This shaft carries everything that turns fast in a small robot joint. Measured from the front face of the front bearing, it holds a wave generator (bore 18.97 mm) from -25 to -7 mm, bearings of 20 mm bore at 0 to 7 and 45 to 52, a motor rotor (bore 22.46, glued) at 12 to 34, a brake hub (bore 18.97) at 56 to 67 and an encoder hub (bore 18.97) at 69 to 74. The bearings' inner rings are 23.8 mm outside. A cable tube of 15 mm diameter passes through the whole shaft and turns at another speed. The peak torque is 0.9 N m, at up to 3,800 rpm, inside a closed, dry housing. The yearly need is 240.

Six parts must slide on in order and stop at the right place, so the shaft is a row of steps, turned from C45. A bore of 16 mm leaves 0.5 mm all round the cable tube.

The ends are 19 mm in diameter, for press fits of 0.03 mm. The bearings pass over them freely to their 20 mm journals. Behind the front bearing the shaft grows to 22.4 mm, which stays within the 23.8 mm inner ring. A 26 mm collar, 3 mm wide, then stops the rotor, which comes from the rear over everything else. The 22.4 mm rotor seat ends at the rear bearing and forms its shoulder.

The wall is thinnest at the ends, with 1.5 mm. Torque isn't the issue there: 900 N mm x 9.5 / 6,360 mm⁴ = 1.3 MPa. The press fits are, and steel gives a thin wall three times the stiffness of aluminium.

CAD program (CadQuery, mm):

```python
"""Small rotor shaft. z = 0 is the joint's seam and z runs to the rear; the front bearing's front face is at z = 41."""

import cadquery as cq

BEARINGS = {"6804": (20, 32, 7, 23.8), "6802": (15, 24, 5, 17.9)}  # bore, outside, width, inner ring

REDUCER_Z = 8
WINDING_ROOM = 11
SHIELD_T = 10
HUB_GRIP = 5

case_l, stack, brake_l = 32, 22, 13
shaft_d = BEARINGS["6804"][0]
tube = BEARINGS["6802"][0]

can_z = REDUCER_Z + case_l
floor_z = can_z + 1 + BEARINGS["6804"][2]
stator_z = floor_z + 5
shield_z = stator_z + stack + WINDING_ROOM
brake_z = shield_z + SHIELD_T
carrier_z = brake_z + brake_l
shaft_end = carrier_z + 1 + HUB_GRIP

r, bore, start, end = shaft_d / 2, tube / 2 + 0.5, REDUCER_Z + 8, shaft_end
chamfer = 0.3

profile = [
    (bore, start),
    (r - 0.5 - chamfer, start),
    (r - 0.5, start + chamfer),
    (r - 0.5, can_z - 6),
    (r, can_z - 6),
    (r, floor_z),
    (r + 1.2, floor_z),
    (r + 1.2, floor_z + 2),
    (r + 3, floor_z + 2),
    (r + 3, stator_z),
    (r + 1.2, stator_z),
    (r + 1.2, shield_z - chamfer),
    (r + 1.2 - chamfer, shield_z),
    (r, shield_z),
    (r, brake_z + 1),
    (r - 0.5, brake_z + 1),
    (r - 0.5, end - chamfer),
    (r - 0.5 - chamfer, end),
    (bore, end),
]

result = cq.Workplane("XZ").polyline(profile).close().revolve(360, (0, 0, 0), (0, 1, 0))
```
